We need a dark window over four charge lamps in the top of a small drone. The lamps should vanish when off and show through when lit.

Take the deck's highest point as datum. The deck is 1.2 mm thick and crowned, with a radius of 440 mm along and 125 mm across. Its opening lies on the centreline, 5.5 mm wide, from 5.2 to 37 mm aft of the datum. The front end is round and the rear corners are nearly square.

The lamps' board lies about 6 mm below the deck's underside. Two screw bosses, 3.2 mm across, hang from the deck at 6 mm aft, 6.2 mm right, and at 25 mm aft, 6.2 mm left. The window must sit flush and must not be pushed out or in by a finger. Make 100,000 a year.

Tinted polycarbonate hides the board and lets the lit lamps through, and it stands a finger's push. It is injection moulded, because the top has to follow a deck that curves both ways.

The window fills the opening with 0.1 mm of play all round and ends 0.05 mm below the deck, so no edge stands up. A flange reaches 1.2 mm further on every side and is bonded to the deck's underside. It cannot come out upward, and the bond takes the push from above. The flange is 1 mm thick and follows the same crown, which keeps the glue line even at 0.03 mm.

At about 3.8 mm from the centreline, the flange passes the screw bosses with some 0.7 mm to spare.

CAD program (build123d, mm):

```python
"""Lamp strip. The dark window over the charge lamps; its flange is bonded under the deck.

The deck's highest point, the brief's datum, lies here at (0, -3, 48.6); +y points aft, +x left and +z up.
"""

import math
from functools import cache
from build123d import *

WALL = 1.2
DRAFT = 1.0  # walls, degrees
DECK = 48.6
DECK_CREST = -3
DECK_R_ALONG = 440
DECK_R_ACROSS = 125
STRIP_HALF, STRIP_Y = 2.7, (2.2, 34)


def outline(corners, z=0, inset=0):
    """A closed outline of lines and arcs through corners (x, y, radius), drawn inset inside them."""
    points = [Vector(c[0], c[1], z) for c in corners]
    way = math.copysign(1, sum(a.cross(b).Z for a, b in zip(points, points[1:] + points[:1])))
    ends = []
    for k, (p, corner) in enumerate(zip(points, corners)):
        a, b = (p - points[k - 1]).normalized(), (points[(k + 1) % len(points)] - p).normalized()
        bend = math.atan2(a.cross(b).Z, a.dot(b))
        p += Vector(-a.Y - b.Y, a.X + b.X) * (way * inset / (1 + a.dot(b)))
        r = max(corner[2] - inset * math.copysign(1, bend * way), 0.1) if len(corner) > 2 and corner[2] else 0
        run = r * math.tan(abs(bend) / 2)
        ends.append((p - a * run, p + b * run, a))
    edges = []
    for (start, end, heading), following in zip(ends, ends[1:] + ends[:1]):
        if start != end:
            edges.append(Edge.make_tangent_arc(start, heading, end))
        edges.append(Edge.make_line(end, following[0]))
    return Wire(edges)


def prism(corners, z0, z1, draft=DRAFT, inset=0, plane=Plane.XY):
    """The outline at z0, drawn out to z1 and narrowing that way by the draft."""
    if not draft:
        return Solid.extrude(plane * Face(outline(corners, z0, inset)), plane.z_dir * (z1 - z0))
    lean = math.tan(math.radians(draft)) * abs(z1 - z0)
    return Solid.make_loft([plane * outline(corners, z0, inset), plane * outline(corners, z1, inset + lean)], ruled=True)


@cache
def under_deck(inset=0):
    """All that lies under the crowned deck, or under a surface inset below it."""
    half, reach = 34, 76
    sag_x, sag_y = half**2 / (2 * DECK_R_ACROSS), reach**2 / (2 * DECK_R_ALONG)
    crown = Face.make_bezier_surface([[(i * half, DECK_CREST + j * reach, DECK - inset + sag_x * (1 - 2 * abs(i)) + sag_y * (1 - 2 * abs(j))) for j in (-1, 0, 1)] for i in (-1, 0, 1)])
    return Solid.extrude(crown, (0, 0, -50))


def strip_shape(z0, z1, inset=0, draft=DRAFT):
    corners = [(-STRIP_HALF, STRIP_Y[0], STRIP_HALF - 0.2), (STRIP_HALF, STRIP_Y[0], STRIP_HALF - 0.2), (STRIP_HALF, STRIP_Y[1], 0.4), (-STRIP_HALF, STRIP_Y[1], 0.4)]
    return prism(corners, z0, z1, draft, inset)


with BuildPart() as strip:
    add(strip_shape(43, 50, -1.2) & under_deck(WALL + 0.03))
    add(strip_shape(44, 50) & under_deck(0.05))
    add(under_deck(WALL + 1.05), mode=Mode.SUBTRACT)

result = strip.part
```
